At the rear of a robot's base, one upright part holds the connector boxes, closes the cable guard and carries the zero mark of the turning axis. Measure from that axis and from the floor.

- Foot: seat at height 41; three M8 screws from below, 216.5 behind the axis, at -50, 0 and 50 across; 6 mm dowels at ±25.
- Two boxes on the rear face, 226 behind the axis, centred at heights 128 and 290: four M6 screws each on a 100 mm square, and a 50 mm round cable opening 37 below each centre. A conductive rubber insert presses into each opening and earths the cable screens, so it needs bare metal.
- Guard halves: M6 screws into the sides, 75 either side of centre, 216.5 behind the axis, at heights 120 and 300.
- Gauge: a pin from above feels a V notch at height 384, 213 behind the axis. The arm reaches 1,610 mm.
- Room: stay more than 203 behind the axis; a cable clamp on the turning column sweeps out to there.
- Light loads; splash water must not enter through screw holes.
- Yearly need: 1,500.

Every joint lands on a face or edge of one flat rectangle, so this is a thick plate and no casting. It is laser-cut in 5052 aluminium, 150 x 343 mm, with both cable windows in the same cut.

The edges set the thickness. M8 threads enter the bottom edge and M6 the sides. In 19.05 mm plate an M8 thread keeps 5.5 mm of metal on each side. The same thickness lets the box threads be 12 mm deep and still blind, so no water follows them through.

Screws alone would not hold the zero mark. An M8 in a 9 mm hole can shift 0.5 mm. At 213 mm radius that becomes 0.5 x 1,610 / 213 = 3.8 mm at full reach. Two dowels therefore locate the foot, in holes reamed to 6.02.

The V notch is cut in the top edge, pointing at the axis, 8 mm long and 1.2 deep. Threads are tapped in a jig. The plate is then painted, with its windows, notch, bottom edge and holes masked: the inserts need bare metal, and the dowels and the gauge need their true sizes.

The model, in build123d:

```python
"""Back plate."""

import math
from types import SimpleNamespace as Sizes
from typing import NamedTuple
from build123d import *

X, Y, Z, ORIGIN = Vector(1, 0, 0), Vector(0, 1, 0), Vector(0, 0, 1), Vector(0, 0, 0)
STOCK = 3  # machining allowance for cast parts; this plate has none
LEAD_IN = 0.5
PITCH = {3: 0.5, 4: 0.7, 5: 0.8, 6: 1, 8: 1.25, 10: 1.5, 12: 1.75, 20: 2.5}
DOWEL = Sizes(d=6, length=16, hole=9)
NOTCH = Sizes(angle=120, depth=1.2, length=8, mark=0.4)
BACK_WALL = Sizes(face=226, sheet=19.05, half=75, low=41, top=384, window=50, screws=50, gauge=213)
DRUM = Sizes(r=211, sheet=1.9, bend=2, low=42, high=378, gap=0.3, tongue=7, screws=(120, 300), tab_hole=216.5)
BOX = Sizes(side=150, depth=90, wall=5, floor=6, corner=10, heights=(128, 290), floor_screws=100, lid_screws=132, lid=4.76, stagger=37)


class Seat(NamedTuple):
    """A machined round face, pocket or bore, sunk from `at` against `up`."""
    name: str
    up: Vector
    at: Vector
    d: float
    depth: float
    cored: float = 0
    above: float = 0
    fit: bool = False


class Groove(NamedTuple):
    """A ring groove in a machined face; d is its outside."""
    name: str
    up: Vector
    at: Vector
    d: float
    width: float
    depth: float


class Flat(NamedTuple):
    """A machined rectangular face; `walled` if metal stands beside it."""
    name: str
    up: Vector
    at: Vector
    length: float
    width: float
    above: float = 2 * STOCK
    walled: bool = False


class Holes(NamedTuple):
    """A pattern of holes; kind is drill, tap, ream or flat (a counterbore or spot face)."""
    name: str
    up: Vector
    points: list
    d: float
    depth: float
    kind: str = "drill"
    above: float = 0
    fine: float = 0

    @property
    def pitch(self):
        return self.fine or PITCH[self.d]

    @property
    def drilled(self):
        """Diameter and full depth of the drilled hole."""
        if self.kind == "tap":
            return round(self.d - self.pitch + 0.001, 1), self.depth + 2 * self.pitch
        return (round(self.d - (0.5 if self.d > 13 else 0.2), 1), self.depth + 1) if self.kind == "ream" else (self.d, self.depth)


class Notch(NamedTuple):
    """A V groove, milled along a line."""
    name: str
    up: Vector
    at: Vector
    along: Vector
    length: float = NOTCH.length
    depth: float = NOTCH.depth


def plane(origin, up, x=None):
    return Plane(origin, x_dir=x or (Z if abs(up.X) > 0.99 else X - up * up.X), z_dir=up)


def place(origin, up=Z, x=None):
    return plane(origin, up, x).location


def polar(r, angle, z=0):
    return Vector(r * math.cos(math.radians(angle)), r * math.sin(math.radians(angle)), z)


def corners(centre, up, length, width):
    return [plane(centre, up).from_local_coords((u * length / 2, v * width / 2)) for u, v in ((1, 1), (-1, 1), (-1, -1), (1, -1))]


def shifted(points, by):
    return [p + by for p in points]


def spun(points, origin=ORIGIN, up=Z, blends=()):
    """A body of revolution from (radius, height) corners; blends are (corner's number, radius)."""
    with BuildPart() as body:
        with BuildSketch(Plane.XZ) as section:
            Polygon(*points, align=None)
            for k, radius in blends:
                fillet(section.vertices().sort_by_distance((*points[k], 0))[0], radius)
        revolve(axis=Axis.Z)
    return body.part.solid().moved(place(origin, up))


def tube(d, bore, low, high):
    return spun([(bore / 2, low), (d / 2, low), (d / 2, high), (bore / 2, high)])


def cutters(feature):
    """The solids that a machined feature takes away."""
    f = feature
    if isinstance(f, Flat):
        return [Solid.extrude(plane(f.at, f.up) * rounded(f.length, f.width, 10), f.up * f.above)]
    if isinstance(f, Groove):
        return [tube(f.d, f.d - 2 * f.width, -f.depth, 0).moved(place(f.at, f.up))]
    if isinstance(f, Notch):
        flare = math.tan(math.radians(NOTCH.angle / 2))
        return [stack(lobes((-f.length / 2, 0, 0), (f.length / 2, 0, 0)), [(h - f.depth, -h * flare) for h in (0.02, f.depth + 0.5)], plane(f.at, f.up, f.along))]
    r, top = f.d / 2, f.above
    if isinstance(f, Seat):
        mouth = [(r, -LEAD_IN), (r + LEAD_IN, 0), (0, 0)] if f.fit else [(r, top), (0, top)]
        return [spun([(0, -f.depth), (r, -f.depth), *mouth], f.at, f.up)]
    core, deep = f.drilled
    tip = 0 if f.kind == "flat" else core / 2 * math.tan(math.radians(20))
    hole = spun(list(dict.fromkeys([(0, -deep - tip), (core / 2, -deep), (core / 2, -f.depth), (r, -f.depth), (r, top), (0, top)])))
    return [hole.moved(place(p, f.up)) for p in f.points]


def machine(features):
    """Cuts faces, seats and holes into the piece that is being built."""
    for feature in features:
        add(cutters(feature), mode=Mode.SUBTRACT)


def named(*features):
    return {feature.name: feature for feature in features}


def rounded(length, width, r, at=(0, 0), angle=0):
    with BuildSketch() as sketch:
        with Locations(at):
            RectangleRounded(length, width, r, rotation=angle)
    return sketch.face()


def hull(*circles):
    """The outline round (x, y, radius) circles, which are listed anticlockwise."""
    pairs = list(zip(circles, circles[1:] + circles[:1]))
    normals = [math.degrees(math.atan2(b[1] - a[1], b[0] - a[0]) - math.acos((a[2] - b[2]) / math.dist(a[:2], b[:2]))) for a, b in pairs]
    edges = []
    for k, (a, b) in enumerate(pairs):
        sweep = (normals[k] - normals[k - 1]) % 360
        arc = [Vector(a[:2]) + polar(a[2], normals[k] - sweep * part) for part in (1, 0.5, 0)]
        edges += [Edge.make_three_point_arc(*arc), Edge.make_line(arc[-1], Vector(b[:2]) + polar(b[2], normals[k]))]
    return Face(Wire(edges))


def stack(outline, levels, on=Plane.XY):
    """A drafted body: outline(inset) at each (height, inset)."""
    return Solid.make_loft([(on.offset(height) * outline(inset)).outer_wire() for height, inset in levels], ruled=True)


def lobes(*circles):
    return lambda inset: hull(*[(x, y, r - inset) for x, y, r in circles])


BOX_CENTRES = [Vector(-BACK_WALL.face, 0, z) for z in BOX.heights]
BACK_SCREWS = [Vector(-DRUM.tab_hole, k * BACK_WALL.screws, 0) for k in (-1, 0, 1)]
BACK_DOWELS = [(a + b) / 2 + Z * BACK_WALL.low for a, b in zip(BACK_SCREWS, BACK_SCREWS[1:])]
BACK_PLANE = Plane(-X * BACK_WALL.face, x_dir=Y, z_dir=X)
BACK_CUTS = named(
    Holes("foot threads", -Z, shifted(BACK_SCREWS, Z * BACK_WALL.low), 8, 19, "tap"),
    Holes("dowel holes", -Z, BACK_DOWELS, DOWEL.d + 0.02, DOWEL.hole, "ream"),
    Notch("A1 notch", Z, Vector(-BACK_WALL.gauge, 0, BACK_WALL.top), X),
    Holes("box threads", -X, [p for centre in BOX_CENTRES for p in corners(centre, -X, BOX.floor_screws, BOX.floor_screws)], 6, 12, "tap"),
    *[Holes(f"drum threads {name}", Y * side, [Vector(-DRUM.tab_hole, side * BACK_WALL.half, z) for z in DRUM.screws], 6, 12, "tap") for name, side in (("right", 1), ("left", -1))])


def back_outline():
    with BuildSketch() as outline:
        with Locations((0, BACK_WALL.low)):
            Rectangle(2 * BACK_WALL.half, BACK_WALL.top - BACK_WALL.low, align=(Align.CENTER, Align.MIN))
        with Locations(*[(0, z - BOX.stagger) for z in BOX.heights]):
            Circle(BACK_WALL.window / 2, mode=Mode.SUBTRACT)
    return outline.face()


with BuildPart() as plate:
    extrude(BACK_PLANE * back_outline(), BACK_WALL.sheet, dir=X)
    machine(BACK_CUTS.values())

result = plate.part
```
